In a motor's position sensor, a small bearing sits next to the resolver. Something has to keep its outer ring from creeping out.

- Bearing 10 x 19 x 5, with its outer ring flush with the floor of the resolver's seat. A light spring pushes it outward, by way of the shaft.
- The seat is 37 across. The resolver's stator drops in on top, 37 outside and 22.6 inside, and is pressed down with about 140 N.
- The bearing's inner ring, about 13 across, turns with the shaft.
- The resolver's rotor, 22 across, turns 2 above the seat's floor.
- The resolver works by weak alternating fields at 4.5 kHz.
- 3,000 a year.

The stator's bore of 22.6 is wider than the 19 mm bearing, so the stator can't hold the ring by itself. A flat washer between them bridges the step.

- The bore is 16. It laps the bearing's outer ring by 1.5 all round and stays clear of the inner ring.
- The outside is 36.6, loose in the 37 seat, so the stator alone centres there.
- It is 1 thick, which leaves 1 to the turning rotor. The stator's clamping force goes straight through its outer part into the seat.
- Stainless 304 is practically non-magnetic, so it doesn't draw the resolver's field. The washer is laser-cut from sheet and tumbled to take off the burr.

The model, in OpenSCAD:

```openscad
// Bearing washer.

$fn = 192;

SPACER_T = 1;
SPACER_ID = 16;
RESOLVER_D = 37;

eps = 0.01;

inner = SPACER_ID;
outer = RESOLVER_D - 0.4;
length = SPACER_T;

module ring(inner, outer, length) {
    difference() {
        cylinder(d = outer, h = length);
        translate([0, 0, -eps])
            cylinder(d = inner, h = length + 2 * eps);
    }
}

ring(inner, outer, length);
```
